This part holds one rotor arm's socket inside the body of a quadcopter. Take as datum the point where the arm's axis crosses the vertical plane 55 mm from the aircraft's centre line.

The socket is a tube of 24.94 mm outside diameter, level, at 46.5° to the aircraft's length. It has 3 mm holes in its top and bottom walls, on the upright line through the datum. Two frame plates lie 41 mm above and below; each offers two M3 clearance holes, 9.5 mm fore and aft of the datum. The lower plate also has a notch under the datum, 6.6 mm wide and open to the plate's outboard edge, through which a pin can be driven up. The battery's screen is 10 mm inboard and the outer skin 4.8 mm outboard. Three leads leave the socket's inner end and turn toward the middle of the aircraft.

The rotor lifts with 35 N at 306 mm along the arm. The same part should serve all four corners: 480 a year.

The arm brings 35 N x 306 mm = 10.7 N m, and there is under 15 mm between screen and skin to catch it in. I mill the bracket from 6061 plate.

Two struts, 5.5 x 7 mm, span the 82 mm between the frame plates and are tapped M3 at both ends, 9 mm deep. At mid-height they join a ring, 45 x 31 mm, that reaches 4.5 mm outboard of the datum; a boss 31 mm square reaches 9.5 mm inboard. The 25 mm bore through both, at 46.5°, therefore grips the socket over 14 / sin 46.5° = 19.3 mm. The socket is bonded there, at about 1.1 MPa of shear along its top and bottom.

A 3 mm hole straight down through ring and socket takes a spring pin. If the bond lets go, the pin alone holds the arm.

The slanting bore breaks out through one end of the inboard boss, and the leads leave there. The struts are symmetrical, so turning the bracket over gives the other hand.

The model, in CadQuery:

```python
"""Arm bracket. Stands between the plates and holds an arm socket at the arm's angle. Turned over, it serves the other hand.
The bonded seat and the pin through the socket's top and bottom walls carry the arm; the shell only fairs it."""

from math import cos, radians, sin
import cadquery as cq

ARM_ANGLE = 46.5  # of each arm to the centre line
CORE_HALF_HEIGHT = 41
BRACKET_THICK = 7
STRUT_X = 9.5
STRUT = 5.5
STRUT_TAP = 9
BRACKET_RING = (45, 31)
SEAT_IN, SEAT_OUT = 9.5, 4.5  # the faces of the socket's seat from the struts' middle; it fills the room between the tray's screen and the shell's wall
BOSS_CORNERS = (6, 15)  # of the seat's inboard boss, at the end where the arm's leads leave it and at the other
SOCKET_D = 25
LOCK_PIN = (3, 32)

struts = (
    cq.Workplane("XZ")
    .rarray(2 * STRUT_X, 1, 2, 1)
    .rect(STRUT, 2 * CORE_HALF_HEIGHT)
    .extrude(BRACKET_THICK / 2, both=True)
)
side = (
    cq.Workplane("XZ")
    .slot2D(*BRACKET_RING)
    .extrude(BRACKET_THICK / 2, both=True)
    .union(struts)
    .edges("|Y")
    .filter(lambda e: abs(e.Center().z) < 20 and 6 < abs(e.Center().x) < 13)
    .fillet(3.2)
)
seat = cq.Workplane("XZ").slot2D(*BRACKET_RING).extrude(-SEAT_OUT)
boss = (
    cq.Workplane("XZ")
    .rect(BRACKET_RING[1], BRACKET_RING[1])
    .extrude(SEAT_IN)
    .edges("|Y and <X")
    .fillet(BOSS_CORNERS[0])
    .edges("|Y and >X")
    .fillet(BOSS_CORNERS[1])
)

way = (cos(radians(ARM_ANGLE)), sin(radians(ARM_ANGLE)), 0)
socket = (
    cq.Workplane(cq.Plane(origin=(0, 0, 0), xDir=(0, 0, 1), normal=way))
    .circle(SOCKET_D / 2)
    .extrude(30, both=True)
)
pin = cq.Workplane("XY").circle(LOCK_PIN[0] / 2).extrude(20, both=True)
taps = (
    cq.Workplane("XY")
    .workplane(offset=CORE_HALF_HEIGHT - STRUT_TAP)
    .rarray(2 * STRUT_X, 1, 2, 1)
    .circle(3 / 2)
    .extrude(STRUT_TAP)
)

result = (
    side.union(seat)
    .union(boss)
    .cut(socket)
    .cut(pin)
    .cut(taps)
    .cut(taps.mirror("XY"))
)
```
